A micro servo turns a robot's two eyes from side to side through a tie bar. Design the crank between servo and bar.

- Datum: the servo's axis and the top face of its stock plastic horn.
- Horn: a hub 7 mm across and 3.3 mm deep, and a single arm 4 mm wide and 1.5 mm thick that reaches 12 mm from the axis. An M2 screw on the axis holds it.
- Tie bar: its pivot is a 2.2 x 8 mm tapping screw, 16 mm from the axis, which takes up 2.9 mm of its length in the bar, 2.5 mm thick, and in 0.2 mm of play over and under it. The bar's underside runs 1.7 mm above the datum face.
- The servo's case lies 7.7 mm below that face.
- Motion: 20 degrees each way; torque 0.15 N m at stall.
- 60 a year, indoors.

At 16 mm the servo's 0.15 N m makes a force of only 9.4 N, so the crank can be small. The hard part is the grip on the horn and the thread for the pivot.

I print it in PA12 powder, 3 mm thick. A pocket 1.5 mm deep follows the horn's hub and arm with 0.1 mm of play, so the arm drives the crank by its sides and the M2 screw only holds it down. That leaves 1.5 mm over the horn, and the top runs 0.2 mm under the tie bar. The crank is widened to 12 mm round the horn's hub and to 7.6 mm along its arm.

A 3 mm plate would give the pivot screw too little thread. A boss 5.6 mm across therefore hangs down at the end and makes the pilot hole 6 mm deep, for the 5.1 mm that enters. It still clears the servo's case by 3 mm.

The part in CadQuery (millimetres):

```python
"""Pan crank, about the servo's axis. z = 0 is the underside of the servo's ears; the top face of the horn, the datum, lies at z = 14.5."""

import cadquery as cq

PILOT = {2.2: 1.7, 2.9: 2.3, 3.5: 2.8, 4.2: 3.3}
SEAT = 14.5
HORN_D = 12
HORN_T = 1.5
HORN_HUB = 7
WEB = 1.5
SCREW = 2
HORN_ARM = 4
EYE_CRANK = 16


def rod(x, z, d):
    return cq.Workplane("XY", origin=(x, 0, z[0])).circle(d / 2).extrude(z[1] - z[0])


def pad(z, length, width, radius):
    """A rectangle with rounded corners, extruded over the span z."""
    return (
        cq.Workplane("XY", origin=(0, 0, z[0]))
        .box(length, width, z[1] - z[0], centered=(False, True, False))
        .edges("|Z")
        .fillet(radius)
    )


def horn_arm(play, z):
    return rod(0, z, HORN_HUB + 2 * play).union(pad(z, HORN_D + play, HORN_ARM + 2 * play, 1.5))


length = EYE_CRANK

z = (SEAT - HORN_T, SEAT + WEB)
crank = (
    rod(0, z, 12)
    .union(pad(z, length + 3, 6, 2.5))
    .union(pad(z, HORN_D + 2, 7.6, 2))
    .union(rod(length, (z[1] - 6, z[1]), 5.6))
    .cut(horn_arm(0.1, (z[0] - 1, SEAT)))
    .cut(rod(0, (SEAT - 1, z[1] + 1), SCREW + 0.4))
    .cut(rod(length, (0, 30), PILOT[2.2]))
)

result = crank
```
